Three belt-driven slides in each machine find their zero with a slotted optical switch. Design the piece that interrupts its light.

Measure x from the middle of the switch's slot, y along the travel and z from the switch's seat. The slot is 5 mm wide and open upward from z 5 to 13. The slide's underside is at z 28, with two M3 threads at x −9, y ±5. A belt runs between x −8 and −6.5, up to z 22.5.

The slide travels toward −y. At its end stop the light beam stands at y −2. The switch must trip at least 5 mm before that and stay tripped up to the stop. Speed is up to 500 mm/s, and there is no load but the piece's own weight. We build 200 machines a year, so 600 pieces.

An angle of 1.2 mm steel does this: one flange under the slide, one blade down into the slot. It is laser cut, folded once and zinc plated.

The blade ends at z 7, so it enters the slot by 6 mm and stays 2 mm above its floor. At 1.2 mm thick it has 1.9 mm of room on each side, which covers the play of the screw holes.

It is 20 mm long in the direction of travel. Its leading edge is at y −10 and the beam at y −2 at the stop, so the switch trips 8 mm early and stays covered.

The flange reaches to x −14, with two 3.4 mm holes at x −9. The screws sit above the belt. With low button heads, 1.65 mm high, they stay about 2.6 mm clear of it.

The part in CadQuery (millimetres):

```python
"""Home flag. Here z = 0 is the slide's underside, which is z 28 from the switch's seat; x and y are as in the brief."""

import cadquery as cq

CLEAR = {2.5: 2.9, 3: 3.4, 4: 4.5, 5: 5.5, 6: 6.6, 8: 9}
COVER = 1.2
BLOCK_HEIGHT = 28
FLAG_SCREW = (-9, 5)


def make_home_flag():
    # Folded sheet: the bend has an inside radius of the sheet's thickness
    flag = (
        cq.Workplane("XZ")
        .polyline([
            (COVER / 2, 7 - BLOCK_HEIGHT),
            (COVER / 2, 0),
            (-14, 0),
            (-14, -COVER),
            (-COVER / 2, -COVER),
            (-COVER / 2, 7 - BLOCK_HEIGHT),
        ])
        .close()
        .extrude(10, both=True)
        .edges("|Y and >X and >Z")
        .fillet(2 * COVER)
        .edges(cq.selectors.NearestToPointSelector((-COVER / 2, 0, -COVER)))
        .fillet(COVER)
    )
    return (
        flag.copyWorkplane(cq.Workplane("XY"))
        .pushPoints([(FLAG_SCREW[0], -FLAG_SCREW[1]), FLAG_SCREW])
        .hole(CLEAR[3], COVER)
    )


result = make_home_flag()
```
